Each of an instrument's two sliding doors carries a small magnet, and a reed contact must report when the door is shut. This part holds the contact under a horizontal aluminium deck. The deck has two M3 threads, 14 mm apart along the door; take the point midway between them, on the deck's underside, as the datum. The contact is a threaded M8 × 1 barrel, 30 mm long, with two thin nuts 13 mm across flats and 4 mm thick. Its axis lies 20 mm below the deck and points square at the door, with its tip 26 mm out from the datum. The shut door's magnet faces it at 35.7 mm. The load is the contact's 7 g and a light pull on its lead, in dry indoor air. We need 40 a year.

An angle does this job: a foot on the deck and an upright for the barrel. I cut it from 2 mm DC01 steel, 24 mm wide, bend it once and zinc-plate it.

The upright's outer face is 12 mm out from the screws and has an 8.3 mm hole, 20 mm below the deck. The upright goes on for 10 mm below that axis, since a nut measures 7.5 mm from axis to corner. The two nuts clamp the upright between them, and turning them sets the gap to the magnet. The foot is 18 mm long with two 3.4 mm holes.

Steel near a reed contact draws some of the magnet's field. The upright is 14 mm behind the tip, and the switching distance is to be tested with the bracket in place.

CAD program (build123d, mm):

```python
"""Door bracket, drawn upside down: z runs down from the deck's underside and y toward the door. The origin is 12 mm out from the datum, at the upright's outer face."""

from collections import namedtuple
from build123d import *

DOWN = (0, 0, -1)
FRONT = (0, -1, 0)
HANGING = (Align.CENTER, Align.CENTER, Align.MAX)
CLEAR = {1.6: 1.8, 2: 2.4, 2.5: 2.9, 3: 3.4, 4: 4.5, 5: 5.5, 6: 6.6, 8: 9}
Holes = namedtuple("Holes", "spots along d depth through tap tap_depth sink seat seat_depth reamed fine", defaults=(True, 0, 0, 0, 0, 0, False, 0))
Bent = namedtuple("Bent", "path thickness width bend", defaults=(1,))  # path: corners (y, z) of the middle plane; bend: inner radius over thickness


def drilled(d, depth, spots, along=DOWN, through=True):
    return Holes(spots, along, d, depth, through)


def grid(xs, ys, z):
    return [(x, y, z) for x in xs for y in ys]


def both(size, middle=0):
    return middle - size, middle + size


DOOR_SWITCH_DROP = 20
DOOR_BRACKET = Bent([(-18, 1), (-1, 1), (-1, DOOR_SWITCH_DROP + 10)], 2, 24)
DOOR_BRACKET_HOLES = [drilled(8.3, 2, [(0, 0, DOOR_SWITCH_DROP)], FRONT), drilled(CLEAR[3], 2, grid(both(7), [-12], 2))]


def cut_holes(groups):
    for h in groups:
        with Locations(*[Plane(p, z_dir=-Vector(h.along)).location for p in h.spots]):
            if h.tap and not h.through:
                Cylinder(h.d / 2, h.depth, align=HANGING, mode=Mode.SUBTRACT)
            Cylinder((h.tap or h.d) / 2, h.tap_depth or h.depth, align=HANGING, mode=Mode.SUBTRACT)
            if h.sink:
                Cone(h.d / 2 - 0.1, h.sink / 2, (h.sink - h.d) / 2 + 0.1, align=HANGING, mode=Mode.SUBTRACT)
            if h.seat:
                Cylinder(h.seat / 2, h.seat_depth, align=HANGING, mode=Mode.SUBTRACT)


shape = DOOR_BRACKET
holes = DOOR_BRACKET_HOLES
window = None

with BuildPart() as part:
    with BuildSketch(Plane.YZ):
        with BuildLine():
            FilletPolyline(*shape.path, radius=(shape.bend + 0.5) * shape.thickness)
        trace(line_width=shape.thickness)
    extrude(amount=shape.width / 2, both=True)
    if window:
        cut_holes([drilled(window[0], shape.thickness, [window[1]], holes[0].along)])
    cut_holes(holes)

result = part.part
```
